The last gear in a toy robot's track drive takes 0.1 N m at stall and 172 rpm, and passes them to a cross axle, 4.7 mm over its tips with 1.8 mm arms. All positions are outward from the gearbox's middle plane, on the gear's axis. An acetal pinion of module 0.5, 10 teeth and +0.3 profile shift drives it at 12.75 mm centres, with teeth from 12.2 to 16 mm. On the pinion's shaft a wheel of 20.7 mm tip diameter turns from 9.4 to 12.2 mm. A fixed 2 mm steel pin on the gear's axis reaches out to 7 mm, from a boss that ends at 1.5 mm. The case wall has a 7.3 mm bore from 16.1 to 19.9 mm, and the axle's end stands at 13.6 mm. The gear runs greased in room air; 100,000 are needed a year.

Centres of 12.75 mm and a 10-tooth pinion leave 41 teeth, shifted by -0.3 to match. I mould the gear in nylon, which runs well against the acetal pinion. The teeth are 2.8 mm wide and lie within the pinion's length.

The neighbouring wheel comes within 2.4 mm of my axis, so the inner hub is only about 4.3 mm across there and clears it by 0.25 mm. It turns on the steel pin in a 2.06 mm bore. The outer end is a journal in the case wall, with a cross socket 6.3 mm deep inside it. The two bearings lie far apart and keep the gear from tipping.

Nylon swells about 0.7% in room air. The journal is therefore moulded at 7.15 mm and grows to 7.2 in its 7.3 bore. The socket's grip is moulded at 4.63 mm and grows to 4.66, which holds the axle by 0.04 mm.

The model, in build123d:

```python
"""Output gear. Its journal turns in the case's wall and has a cross socket for the sprocket's axle; its long hub turns on the fixed steel pin."""

from functools import cache
from math import acos, cos, degrees, pi, radians, sin, tan
from build123d import *

M = 8  # more than the socket's width and depth
HOLE = 4.9
PLAY, GRIP = 0.2, 0.04  # of what turns and of what is pushed together; for the cross grips, the moulds are matched to 0.01 a piece
AXLE_D = HOLE - PLAY
CROSS_D, CROSS_FREE, CROSS_ARM = AXLE_D - GRIP, AXLE_D + GRIP, 1.84  # a cross hole is oval, so that its wall springs: 10 to 20 N push an axle in
LEAD_IN = 0.3
UNIT_HALF = 19.9
MODULE = 0.5
SHIFT = 0.3
OUTPUT_TEETH = 41
GEAR_BORE = 2.06
JOURNAL_D = 7.15
NYLON_SWELL = 0.007  # in room air; the output gears are conditioned before they are fitted
HUB_X = 1.5
HUB_PIN = 14
SOCKET_X = 13.6
WHEEL_X, WHEEL_W, GEAR_END = 12.6, 2.8, 16  # the teeth's inner face, from the gearbox's middle, and their width; and the shoulder that faces the case wall
CUT, KEEP = Mode.SUBTRACT, Mode.INTERSECT


def polar(r, angle, about=(0, 0)):
    return about[0] + r * cos(radians(angle)), about[1] + r * sin(radians(angle))


def outline(*corners, mode=Mode.ADD):
    """A polygon in the open sketch, its corners given either way round."""
    area = sum(a[0] * b[1] - b[0] * a[1] for a, b in zip(corners, corners[1:] + corners[:1]))
    return Polygon(*(corners if area > 0 else corners[::-1]), align=None, mode=mode)


@cache
def cross(d, arm):
    with BuildSketch() as section:
        Rectangle(d + 1, arm)
        Rectangle(arm, d + 1)
        Circle(d / 2, mode=KEEP)
    return section.sketch


@cache
def cross_socket(grip_d=CROSS_D):
    """The section of a cross hole: it grips the axle along y, and is clear of it along x."""
    with BuildSketch() as section:
        Rectangle(M, CROSS_ARM)
        Circle(CROSS_FREE / 2, mode=KEEP)
        add(cross(grip_d, CROSS_ARM))
    return section.sketch


def spur(module, teeth, shift=0.0, backlash=0.1):
    """The outline of an involute spur gear, 20 degrees, with a tooth on +x."""
    pitch, pressure = module * teeth / 2, radians(20)
    base, tip, root = pitch * cos(pressure), pitch + module * (1 + shift), pitch - module * (1.25 - shift)
    start = max(base, root)

    def half(r):
        roll = acos(min(base / r, 1))
        return degrees((module * (pi / 2 + 2 * shift * tan(pressure)) - backlash) / (2 * pitch) + tan(pressure) - pressure - tan(roll) + roll)

    radii = (start, (start + tip) / 2, tip)
    with BuildLine() as tooth:
        for side in (-1, 1):
            ThreePointArc(*[polar(r, side * half(r)) for r in radii])
            if root < start:
                Line(polar(root, side * half(start)), polar(start, side * half(start)))
        Line(polar(tip, -half(tip)), polar(tip, half(tip)))
        Line(polar(root, half(start)), polar(root, 360 / teeth - half(start)))
    return Face(Wire([edge.rotate(Axis.Z, 360 * k / teeth) for k in range(teeth) for edge in tooth.edges()]))


with BuildPart() as piece:
    extrude(Plane.XY.offset(WHEEL_X) * spur(MODULE, OUTPUT_TEETH, -SHIFT), WHEEL_W)
    with BuildSketch(Plane.XZ):
        outline((0, HUB_X + 0.1), (2.03, HUB_X + 0.1), (2.15, WHEEL_X), (5, WHEEL_X), (5, GEAR_END), (JOURNAL_D / 2, GEAR_END),
                (JOURNAL_D / 2, UNIT_HALF - LEAD_IN), (JOURNAL_D / 2 - LEAD_IN, UNIT_HALF), (0, UNIT_HALF))
    revolve(axis=Axis.Z)
    with BuildSketch(Plane.XZ):
        outline((0, 0), (GEAR_BORE / 2 + LEAD_IN, 0), (GEAR_BORE / 2 + LEAD_IN, HUB_X), (GEAR_BORE / 2, HUB_X + 0.5),
                (GEAR_BORE / 2, HUB_PIN / 2 + 0.5), (0.8, HUB_PIN / 2 + 0.5), (0.7, SOCKET_X), (0, SOCKET_X))
    revolve(axis=Axis.Z, mode=CUT)
    extrude(Plane.XY.offset(SOCKET_X) * cross_socket(CROSS_D * (1 - NYLON_SWELL)), M, mode=CUT)  # its grip swells to CROSS_D

result = piece.part
```
